In a glue gun this part takes glue from the heated hose to the dispensing valve, keeps it at 200 °C and passes air on. Datum: left face, glue plane, underside. The hose's G1/4 elbow enters from the left, 56 mm up. The valve bolts to the right, at 54 mm, with two M4 screws 28 mm up and 9 mm to each side of the glue plane. Its ports lie in that plane, glue at 16 mm and air at 41 and 53.5 mm, each sealed by a 4 x 1.5 mm O-ring. Two G1/8 air fittings stand on top in the glue plane, 31 and 47 mm from the left, and a hanger with two M4 screws at 19 mm, 2 and 14 mm behind that plane. An 8 x 26 mm heater with an M10 thread, its wires and an M4 earth stud need a closed space, reached from above through an M10 gland and shut by a front cover with four M3 screws, 45 x 68 mm apart about the middle of the front. Glue reaches 70 bar. Number a year: 120.

Hot glue, air and mains wiring meet in one small body, so it is milled from solid 6061-T6, which spreads the heater's warmth evenly. It measures 54 x 46 x 77 mm.

Every passage is a straight drilling. Glue enters at 56 mm, drops through a 6.5 mm riser and leaves at 16 mm. The open ends of riser and outlet are threaded for plugs, and taking these out lets a rod clean the passages. Two air ways come down from the top and turn to the right.

At the valve's face each port has a recess 7 mm wide and 1.15 mm deep, which squeezes the 1.5 mm ring by about a quarter. Glue pushes the valve off with 38.5 mm² x 7 MPa = 270 N, little for two M4 screws.

A pocket 14 mm deep in the front holds the wiring. Behind it 5.4 mm of wall remain to the hose's thread. That is nearly as thick as the thread's radius of 6.6 mm, so it counts as a thick wall, stressed at the bore to 7 MPa x (12² + 6.6²) / (12² - 6.6²) = 13 MPa. The heater goes in from this pocket, between riser and valve.

CAD program (FreeCAD, mm):

```python
"""Gun block. Glue runs from the inlet down the riser and out to the valve; two air ways pass beside it."""

import FreeCAD as App
import Part
from FreeCAD import Vector

GUN = (54, 46, 77)
GUN_FRONT = -26
CLAMP_SCREWS = [(19, 2), (19, 14)]
ROOM_Y, GUN_EARTH = GUN_FRONT + 14, (23, 48)  # the floor of the wiring room, and the earth stud in it
INLET_Z = 56
OUTLET_Z = 16
RISER_X = 17
AIR_XS = (31, 47)
AIR_ZS = (41, 53.5)
GLAND_AT = (36, -18)
HEATER_AT = (31, 30)
GUN_HEATER_L = 26
COVER_HOLES = (45, 68)
VALVE_SCREW = (9, 28)
SEAL_DEEP = 1.15
G18 = (9.728, 0.907)
G14 = (13.157, 1.337)
PX = Vector(1, 0, 0)
NX = Vector(-1, 0, 0)
PY = Vector(0, 1, 0)
UP = Vector(0, 0, 1)
DOWN = Vector(0, 0, -1)


def grid(a, b, x=0, y=0):
    return [(x + i * a / 2, y + k * b / 2) for i in (-1, 1) for k in (-1, 1)]


def level(points, z):
    return [(x, y, z) for x, y in points]


def block(x0, x1, y0, y1, z0, z1):
    return Part.makeBox(x1 - x0, y1 - y0, z1 - z0, Vector(x0, y0, z0))


def holes(shape, d, points, way, depth, bore=None):
    """Holes from points along way; bore is a counterbore's diameter and depth."""
    for p in points:
        shape = shape.cut(Part.makeCylinder(d / 2, depth, Vector(*p), way))
        if bore:
            shape = shape.cut(Part.makeCylinder(bore[0] / 2, bore[1], Vector(*p), way))
    return shape


GUN_COVER_SCREWS = grid(*COVER_HOLES, GUN[0] / 2, GUN[2] / 2)
GUN_PORTS = [(GUN[0], 0, z) for z in (OUTLET_Z, *AIR_ZS)]

w, d, h = GUN
gun = block(0, w, GUN_FRONT, GUN_FRONT + d, 0, h)

# the wiring room
room = block(10, w - 9, GUN_FRONT, ROOM_Y, 18, h - 9)
room = room.makeFillet(4.5, [e for e in room.Edges if abs(e.Vertexes[0].Y - e.Vertexes[1].Y) > 1])
gun = gun.cut(room)

gun = holes(gun, 6.5, [(0, 0, INLET_Z)], PX, RISER_X + 8, bore=(G14[0], 15))
gun = holes(gun, 6.5, [(RISER_X, 0, 0)], UP, INLET_Z + 8, bore=(8, 12))
gun = holes(gun, 5.2, [(0, 0, OUTLET_Z)], PX, w - 12, bore=(G18[0], 12.8))
gun = holes(gun, 3.5, [GUN_PORTS[0]], NX, 14, bore=(7, SEAL_DEEP))
for x, z, port in zip(AIR_XS, AIR_ZS, GUN_PORTS[1:]):
    gun = holes(gun, 3.5, [(x, 0, h)], DOWN, h - z + 2, bore=(G18[0], 11))
    gun = holes(gun, 3.2, [port], NX, w - x + 1, bore=(7, SEAL_DEEP))
gun = holes(gun, 8.1, [(HEATER_AT[0], ROOM_Y, HEATER_AT[1])], PY, GUN_HEATER_L + 3, bore=(10, 12))
gun = holes(gun, 10, [(*GLAND_AT, h)], DOWN, 10)
gun = holes(gun, 4, [(GUN_EARTH[0], ROOM_Y, GUN_EARTH[1])], PY, 7.5)
gun = holes(gun, 3, [(x, GUN_FRONT, z) for x, z in GUN_COVER_SCREWS], PY, 8)
gun = holes(gun, 4, level(CLAMP_SCREWS, h), DOWN, 9.5)
gun = holes(gun, 4, [(w, y, VALVE_SCREW[1]) for y in (-VALVE_SCREW[0], VALVE_SCREW[0])], NX, 11)

result = gun.removeSplitter()
Part.show(result)
```
